A walking trainer hangs its patient in front of a steel mast, which two sloping beams hold up. We need a stiffener for the welded corners between mast and beams.

- Datum: the corner where the mast's upright side meets the beam's top face. The beam falls away from it at 28 degrees.
- Both tubes are 60 mm deep. The mast has a 2.5 mm wall and a flat 50 mm wide; the beam has a 2 mm wall and a flat 52 mm wide.
- Two stiffeners stand at each corner, centred 21 mm either side of the tubes' common middle.
- A handle's flange starts 26.9 mm up the mast from the datum.
- The patient's heels swing below the beams, so that side stays empty.
- The patient tips the mast forward with about 600 N m, shared by two corners.
- Indoor use. 600 a year.

The heels rule out a gusset under the beam, so this one stands on top. It is a flat 4 mm plate in S235, which welds readily to the tubes. Laser cutting gives the 28 degree foot directly, and nothing needs bending.

At 21 mm off the middle, its outer face lies at 23 mm. That is still on the mast's flat, which ends at 25, and close to the tube's side wall, which takes load better than the middle of a thin face.

It rises 24 mm up the mast, 3 mm short of the handle's flange. Along the beam it reaches 70 mm horizontally, or 79 mm on the slope. The outer end tapers to a 6 mm toe, so the stiffness fades out instead of ending in a step on a 2 mm wall. The two free corners on the top edge are rounded to 4 mm.

The inner corner is cut off, 6 mm along each edge, to clear the weld between mast and beam. On a sharp corner, a bead with 3 mm legs would hold the stiffener about 1.3 mm off both tubes. The cut leaves 18 mm of weld on the mast and 73 mm on the slope.

CAD program (CadQuery, mm):

```python
"""Mast rib."""

import math
import cadquery as cq

BEAM_SLOPE = 28
RIB_REACH = 70
RIB_H = 24
RIB_TOE = 6
RIB_T = 4
RIB_SNIP = 6  # clears the weld between mast and beam


def tan(angle):
    return math.tan(math.radians(angle))


def corner(x, y):
    """Picks the upright edge at a corner of the outline."""
    return cq.selectors.NearestToPointSelector((x, y, RIB_T / 2))


fall = RIB_REACH * tan(BEAM_SLOPE)
rib = (
    cq.Workplane("XY")
    .polyline([(0, 0), (RIB_REACH, -fall), (RIB_REACH, RIB_TOE - fall), (RIB_TOE, RIB_H), (0, RIB_H)])
    .close()
    .extrude(RIB_T)
)
rib = rib.edges("|Z").edges(corner(RIB_REACH, RIB_TOE - fall)).fillet(4)
rib = rib.edges("|Z").edges(corner(RIB_TOE, RIB_H)).fillet(4)
rib = rib.edges("|Z").edges(corner(0, 0)).chamfer(RIB_SNIP)

result = rib
```
